- Job: closes an android's head from behind and carries 19 air muscles that pull the face.
- Datum: mid-plane x = 0, front joint y = 0 (back is plus), z = 0 at the muscles' fan centre.
- Muscles: 10° apart in a half circle, axes at 58.7 mm radius. They run back, then curve down from y = 34. Each is 4.4 mm thick and swells to 5.6. Its rear ferrule has a 2.6 mm neck, 50.5° past the crown.
- Each pulls up to 35 N on a 0.6 mm wire. The wire's 1.6 mm sheath ends at the front joint.
- Skull front: M3 at (±60, −31).
- Head frame: M3 from behind at x = ±10, z = −53, on a face at y = 72.
- Wig cap: M3 at (±57, 18, −14) and (0, 90, −35); inside radius about 66 mm.
- Nineteen 2 mm air tubes leave from inside at the rear.
- Neck: keep 52 mm clear round x = 0, y = 10, up to z = −66.
- Two a year.

The muscles pull against their own sheaths, so the forces close within this shell if it holds both ends. A flange at the front takes the sheaths' capped ends in sockets 3.2 mm across and 1.5 mm deep, with 1 mm holes for the wires. A comb at the rear hooks the ferrules by their necks. At 35 N the half shoulder bears on about 4.5 mm², or 8 MPa, which PETG carries.

The caps are there because a bare sheath's end would bear only on the ring between its 1.6 mm outside and the 1 mm hole, 1.2 mm², or 29 MPa. PETG yields near 50 MPa and creeps well below that, so the sheath would sink in and slacken its wire. A brass cap 3 mm across with a 1 mm hole bears on 6.3 mm², which brings the pressure down to 6 MPa; the 0.9 mm of flange left behind it is sheared at 4 MPa. The caps, 3 mm long, are asked of the wires' designer, one for each sheath.

The dome has a 56 mm radius, so an empty muscle lies 0.5 mm above it and a swollen one just touches it. Rounded teeth near the front stand 7.2 mm apart, which leaves a 5.6 mm swollen braid free to move. Both combs are open outward, so a dab of hot melt keeps each rear ferrule down; once it is warmed, the muscle lifts out for exchange.

Such a shape, twice a year, is printed. It stands on its flat flange, is solid throughout, and has 2.4 mm walls. The fine wire holes are drilled afterwards, because printed ones would close up.

A bevelled window in the rear lets the air tubes turn out to the muscles. Bosses take threaded inserts for the wig cap, and two inner blocks take the frame's screws.

The model, in CadQuery:

```python
"""Skull back. The 19 face muscles lie side by side on its dome, in two combs: hooked by their necks in the rear one, lying loose between the teeth of the front one. Their capped sheaths stand loose in sockets of its flange.
It is drawn where it sits in the robot: the brief's y = 0 is y = -10 here, and its z = 0 is z = 1366."""

import cadquery as cq
import math

SKIN = 3.5
BONE = 2.4
NECK_R = 52
PART_Y = -10  # the face skin ends and the skull parts here
FACE = [(1231, 9, -46, 2), (1232, 19, -70, 1.9), (1235, 28, -80, 1.8), (1240, 37, -85, 1.8), (1247, 45, -87, 1.85), (1258, 53, -88, 1.95), (1270, 59, -89, 2.05),
        (1285, 63.5, -89, 2.2), (1300, 66.5, -88, 2.4), (1318, 68, -86, 2.6), (1335, 68.5, -85, 2.7), (1355, 69, -87, 2.7), (1375, 68, -86, 2.55), (1395, 62, -78, 2.4),
        (1412, 51, -65, 2.25), (1425, 35, -47, 2.1), (1432, 18, -29, 2), (1434, 8, -19, 2)]


def curve(keys, rows):
    """A function that gives the row at any key, on smooth curves that never overshoot the rows."""
    rates = [[(v - u) / (q - p) for u, v in zip(a, b)] for a, b, p, q in zip(rows, rows[1:], keys, keys[1:])]
    slopes = [rates[0], *([2 * p * q / (p + q) if p * q > 0 else 0 for p, q in zip(a, b)] for a, b in zip(rates, rates[1:])), rates[-1]]

    def row(key):
        key = min(max(key, keys[0]), keys[-1])
        k = min(sum(other <= key for other in keys), len(keys) - 1) - 1
        h = keys[k + 1] - keys[k]
        t = (key - keys[k]) / h
        return [(1 + 2 * t) * (1 - t) ** 2 * a + t * (1 - t) ** 2 * h * p + t * t * (3 - 2 * t) * b + t * t * (t - 1) * h * q for a, b, p, q in zip(rows[k], rows[k + 1], slopes[k], slopes[k + 1])]
    return row


def run(rows, sizes):
    """The distance to each row, measured in its first few sizes."""
    keys = [0]
    for a, b in zip(rows, rows[1:]):
        keys.append(keys[-1] + math.hypot(*(v - u for u, v in zip(a[:sizes], b[:sizes]))))
    return keys


def steps(start, end, count):
    return [start + (end - start) * k / (count - 1) for k in range(count)]


def even(rows, count, sizes=5):
    keys = run(rows, sizes)
    return list(map(curve(keys, rows), steps(0, keys[-1], count)))


GLUE_GAP = 0.2
NAPE_TAB_Y = 62
NAPE_SCREWS = [(-10, 1313), (10, 1313)]
FACE_CAP_D = 3  # the brass cap on a sheath's end, which would sink into the flange if it were bare
FACE_STOP_HOLE = 1
RIM_SCREWS = [(60, 1335), (-60, 1335)]
RIM_BOSS = (9, 9)
INSERT = (4, 4)
DOME_R, DOME_Y, DOME_Z, BRAID_R, BRAID_D, BRAID_ARC, BRAID_FAN, DOME_WINDOW = 56, 24, 1366, 58.7, 4.4, 54, 10, 50
WAIST_D = 2.6
WAIST_ARCS = (49, 52)
NAPE = [(1256, 54.5, 55), (1276, 55, 57), (1298, 56, 68), (1325, 56, 77), (DOME_Z, DOME_R, DOME_Y + DOME_R)]  # height, half width, back
TOOTH, TOOTH_Y, TOOTH_R = (7, 3), 16.5, 62.5  # the front comb's round teeth stand 7.2 apart, for a braid that swells to 5.6
CAP_SCREWS = [((DOME_R + 1, 8, 1352), (1, 0, 0)), ((-DOME_R - 1, 8, 1352), (-1, 0, 0)), ((0, DOME_Y + DOME_R, 1331), (0, 1, 0))]  # on the skull, and the way out
FAN = range(-9, 10)
CLEAR = {1.6: 1.8, 2: 2.4, 2.5: 2.9, 3: 3.4, 4: 4.5, 5: 5.5, 8: 9}


def both_sides(half):
    """The corners of the side x > 0, then their mirror images."""
    return half + [(-c[0], *c[1:]) for c in half[::-1] if c[0]]


def back_from(y, x=0, z=0):
    """A workplane that faces the front; a negative extrusion runs to the back."""
    return cq.Workplane("XZ", origin=(x, y, z))


def fan(place):
    """A face muscle's place on the dome: z points out from the dome's axis, and y back along it."""
    return cq.Location((0, 0, DOME_Z), (0, 1, 0), place * BRAID_FAN)


def fanned(body, places):
    """Copies of a body at places on the dome."""
    return cq.Workplane(obj=cq.Compound.makeCompound([body.val().moved(fan(place)) for place in places]))


def braid(d, start, end):
    """A round bar along a face muscle's arc, between two angles from the dome's crown."""
    return (
        back_from(DOME_Y)
        .moveTo(0, BRAID_R)
        .circle(d / 2)
        .revolve(end - start, (0, 0, 0), (-1, 0, 0))
        .rotate((0, DOME_Y, 0), (-1, DOME_Y, 0), start)
    )


def cranium(less):
    """The back of the head, open to the front and, inside, to the neck."""
    def section(z, half, back):
        r, y = half - less, back - half
        return (
            cq.Workplane("XY", origin=(0, 0, z))
            .moveTo(r, PART_Y - less)
            .lineTo(r, y)
            .threePointArc((0, y + r), (-r, y))
            .lineTo(-r, PART_Y - less)
            .close()
            .val()
        )
    r = DOME_R - less
    crown = (
        cq.Workplane("XY", origin=(0, 0, DOME_Z))
        .moveTo(0, PART_Y - less)
        .lineTo(r, PART_Y - less)
        .lineTo(r, DOME_Y)
        .threePointArc((r * math.sqrt(0.5), DOME_Y + r * math.sqrt(0.5)), (0, DOME_Y + r))
        .close()
        .revolve(180, (0, 0, 0), (0, -1, 0))
    )
    rows = [row for row in even(NAPE, 9, 3) if not less or row[0] > 1280]
    return cq.Workplane(obj=cq.Solid.makeLoft([section(*row) for row in rows])).union(crown)


def on_dome(r, angle):
    return r * math.cos(math.radians(angle)), DOME_Y + r * math.sin(math.radians(angle))


rim = [(half - SKIN, z) for z, half, *_ in FACE if 1280 < z < 1365] + [((half - SKIN * (1435 - z) / 70), z - SKIN * (z - 1365) / 70 - 0.4) for z, half, *_ in FACE if z > 1365]
flange = back_from(PART_Y).spline(both_sides(rim[:-1] + [(0, rim[-1][1])])).close().extrude(-BONE)
tooth = cq.Workplane("XY", origin=(0, TOOTH_Y, TOOTH_R)).slot2D(*TOOTH, 90).extrude(DOME_R - 1 - TOOTH_R)
comb = (
    cq.Workplane("XY", origin=(0, 0, DOME_Z))
    .polyline([on_dome(r, BRAID_ARC - back) for r, back in ((DOME_R - 1, 6), (BRAID_R, 6), (BRAID_R, 0), (DOME_R - 1, 0))])
    .close()
    .revolve(192, (0, 0, 0), (0, -1, 0))
    .rotate((0, 0, DOME_Z), (0, 1, DOME_Z), 6)
)
skull = (
    cranium(0)
    .union(flange)
    .union(fanned(tooth, [place - 0.5 for place in [*FAN, FAN.stop]]))
    .union(comb)
    .cut(cranium(BONE))
    .cut(cq.Workplane("XY", origin=(0, 0, 1200)).circle(NECK_R).extrude(100))
)

nape_tabs = back_from(NAPE_TAB_Y).pushPoints(NAPE_SCREWS).rect(11, 11).extrude(-20).intersect(cranium(BONE / 2))
skull = (
    skull.union(nape_tabs)
    .cut(back_from(NAPE_TAB_Y).pushPoints(NAPE_SCREWS).circle(CLEAR[3] / 2).extrude(-7))
    .cut(back_from(NAPE_TAB_Y + 6).pushPoints(NAPE_SCREWS).circle(6.5 / 2).extrude(-20))
)

for at, way in CAP_SCREWS:
    plane = cq.Plane(origin=at, normal=way)
    skull = skull.union(cq.Workplane(plane).circle(RIM_BOSS[0] / 2).extrude(-7))
    skull = skull.cut(cq.Workplane(plane).circle(INSERT[0] / 2).extrude(-8))

window = cq.Solid.makeCone(DOME_WINDOW / 2 - 5, DOME_WINDOW / 2 + 10, 30, cq.Vector(0, 60, DOME_Z), cq.Vector(0, 1, 0))
skull = skull.cut(cq.Workplane(obj=window))  # for the air tubes; its edge is square to the dome

seat = BRAID_D + GLUE_GAP
bed = (
    braid(seat, BRAID_ARC - 10, WAIST_ARCS[0] + 0.2)
    .union(braid(WAIST_D + GLUE_GAP, *WAIST_ARCS))
    .union(braid(seat, WAIST_ARCS[1] - 0.1, BRAID_ARC + 1))
    .union(back_from(10, z=BRAID_R).circle(seat / 2).extrude(-12))
    .union(cq.Workplane("XY", origin=(0, 10, BRAID_R)).box(seat - 0.1, 12, 4, centered=(True, False, False)))
    .union(back_from(PART_Y - 1, z=BRAID_R).circle((FACE_CAP_D + GLUE_GAP) / 2).extrude(-2.5))
    .union(back_from(PART_Y, z=BRAID_R).circle(FACE_STOP_HOLE / 2).extrude(-BONE))
)
skull = skull.cut(fanned(bed, FAN))
skull = skull.cut(back_from(PART_Y).pushPoints(RIM_SCREWS).circle(CLEAR[3] / 2).extrude(-(BONE + 1)))

result = skull
```
